A camera pod sits on top of a round housing and nods about that housing's axis. Please design the arm that carries it from the shaft at one end. Datum: the tilt axis, and the housing's middle along it.

The housing has a radius of 92 mm. On the shaft sits an aluminium hub, 39.7 mm across, that ends 133 mm from the middle; a cross bolt through it at 115 needs a spanner. The hub is joined to your arm for good. The pod stands on an 8 mm riser whose underside lies 106 mm above the axis. Its four M4 screws are 18 mm either side of the axis's plane, at −15 and 37 along it.

Pod, riser and contents weigh about 0.9 kg. Tilt runs from −30 to 60 degrees, with 3 g jolts, in all weathers. 200 a year.

An L of 5 mm aluminium 5052-H32 does it with one fold: an upright at the shaft, and a shelf back over the housing. The shelf's underside lies 101 mm from the axis, so it clears the round housing by 9 mm at every tilt.

The upright's inner face stands at 131, which leaves room to reach the hub's cross bolt. The hub enters its 40 mm hole by 2 mm, and the 3 mm left form a pocket for the weld. The lower end is rounded about the axis.

The arm is 60 mm wide, so 10 mm of metal is left on each side of the hole. A 3 g jolt on the pod gives 26.5 N × 130 mm = 3.4 N m, or 41 MPa there. That is low enough for metal softened by welding.

The bend's inner radius is 7.5 mm, one and a half thicknesses, so that the sheet doesn't crack. Four 4.5 mm holes take the pod's screws. The arm is laser-cut, folded and tumbled, then coated after welding.

The part in FreeCAD (millimetres):

```python
"""Tilt arm."""

import math
import FreeCAD as App
import Part
from FreeCAD import Vector

SPINDLE_HUB = (39.7, 58, 94)
ARM_W = 60
ARM_T = 5
ARM_Y = 131
POD = (53, -39, 61, 114, 162)  # half length, from and to along the tilt axis, bottom, top
POD_RISER = 8
POD_SCREWS = [(x, y) for x in (-18, 18) for y in (-15, 37)]
Y = Vector(0, 1, 0)
Z = Vector(0, 0, 1)

top = POD[3] - POD_RISER
outside = ARM_Y + ARM_T
end = POD[1] + 9

# The bend: its inner radius and its axis
radius = 1.5 * ARM_T
bend_y = ARM_Y - radius
bend_z = top - ARM_T - radius


def on_bend(r, degrees):
    """A point about the bend's axis, on the side x = -ARM_W / 2."""
    a = math.radians(degrees)
    return Vector(-ARM_W / 2, bend_y + r * math.cos(a), bend_z + r * math.sin(a))


# Upright plate with a round lower end
a = Vector(-ARM_W / 2, outside, 0)
b = Vector(-ARM_W / 2, outside, bend_z)
c = Vector(ARM_W / 2, outside, bend_z)
d = Vector(ARM_W / 2, outside, 0)
outline = Part.Wire([
    Part.LineSegment(a, b).toShape(),
    Part.LineSegment(b, c).toShape(),
    Part.LineSegment(c, d).toShape(),
    Part.Arc(d, Vector(0, outside, -ARM_W / 2), a).toShape(),
])
upright = Part.Face(outline).extrude(Y * -ARM_T)

# Bend and top plate, drawn from the side
outer = [on_bend(radius + ARM_T, angle) for angle in (0, 45, 90)]
inner = [on_bend(radius, angle) for angle in (90, 45, 0)]
end_top = Vector(-ARM_W / 2, end, top)
end_bottom = Vector(-ARM_W / 2, end, top - ARM_T)
profile = Part.Wire([
    Part.Arc(*outer).toShape(),
    Part.LineSegment(outer[2], end_top).toShape(),
    Part.LineSegment(end_top, end_bottom).toShape(),
    Part.LineSegment(end_bottom, inner[0]).toShape(),
    Part.Arc(*inner).toShape(),
    Part.LineSegment(inner[2], outer[0]).toShape(),
])
shelf = Part.Face(profile).extrude(Vector(ARM_W, 0, 0))

arm = upright.fuse(shelf).removeSplitter()

# Spindle hub and pod screws
arm = arm.cut(Part.makeCylinder(SPINDLE_HUB[0] / 2 + 0.15, ARM_T + 2, Vector(0, ARM_Y - 1, 0), Y))
for x, y in POD_SCREWS:
    arm = arm.cut(Part.makeCylinder(4.5 / 2, ARM_T + 2, Vector(x, y, top - ARM_T - 1), Z))

result = arm
Part.show(result)
```
